A bent steel channel, open side down, carries a digging turret above a machine's deck. It needs a cross rib at its rear, which also backs a hydraulic cylinder's mounting.

Datum: the underside of the channel's top, on the centreline.
- The side walls' inner faces are 443 mm apart; the bends have a 10 mm inner radius.
- The deck lies 86 mm below the datum.
- Two lugs, 6 mm thick and 68 mm apart inside, end against the rib's front. They pass on up to 12.6 kN from a pin 36 mm ahead and 51 mm below the datum.
- Two 12 mm hoses cross 105 mm to the right, 30 and 54 mm below.
- A grease gun must reach a nipple on the centreline, 51 mm below.
- Rain and dirt.
- 40 a year.

The rib fills the channel: 443 mm wide and 82 mm deep, which leaves 4 mm above the deck. Welded to the top and both walls, it keeps the channel square and spreads the lugs' thrust. Its upper corners are cut off by 12 mm, so that they clear the 10 mm bends.

Both hoses pass through one slot, 70 × 52 mm, centred 110 mm out. 19 mm of plate stays above it and 11 mm below. Left bare, its sharp laser-cut edges would chafe the hoses as the cylinder swings. So after coating, the slot is lined with rubber edge trim for 8 mm plate; at 1.5 mm thick, it still leaves 3.5 mm above the upper hose. A like slot lies on the other side. From the lugs to each slot there's 35 mm of solid plate, where the thrust enters. A 26 mm hole in the middle lets the grease gun through.

Everything is a flat contour, so the laser cuts it complete from 8 mm S355. It is coated with the channel after welding.

CAD program (CadQuery, mm):

```python
"""Riser rear rib: the channel's cross rib.

x runs to the right, y up and z to the rear. The datum, the underside of the channel's top, lies at x = 0, y = 479.
"""

import cadquery as cq

SIDES = (1, -1)  # right, left
CROSS_T = 8
HULL_HALF = 220
RISER_Z = 485
RISER_T = 6
RISER_PLAY = 1.5
RISER_IN = HULL_HALF + RISER_PLAY
RISER_RIB_Z = 397
BLADE_ANCHOR = (199, 428)

RISER_UNDER = RISER_Z - RISER_T

edge = [(RISER_IN, RISER_RIB_Z), (RISER_IN, RISER_UNDER - 12), (RISER_IN - 12, RISER_UNDER)]
rib = (
    cq.Workplane("XY")
    .polyline(edge + [(-y, z) for y, z in edge[::-1]])
    .close()
    .pushPoints([(s * 110, 434) for s in SIDES])  # the right one takes the hoses, and is lined with rubber edge trim after coating
    .slot2D(70, 52)
    .moveTo(0, BLADE_ANCHOR[1])  # reaches the cylinder's grease nipple
    .circle(13)
    .extrude(CROSS_T)
)

result = rib
```
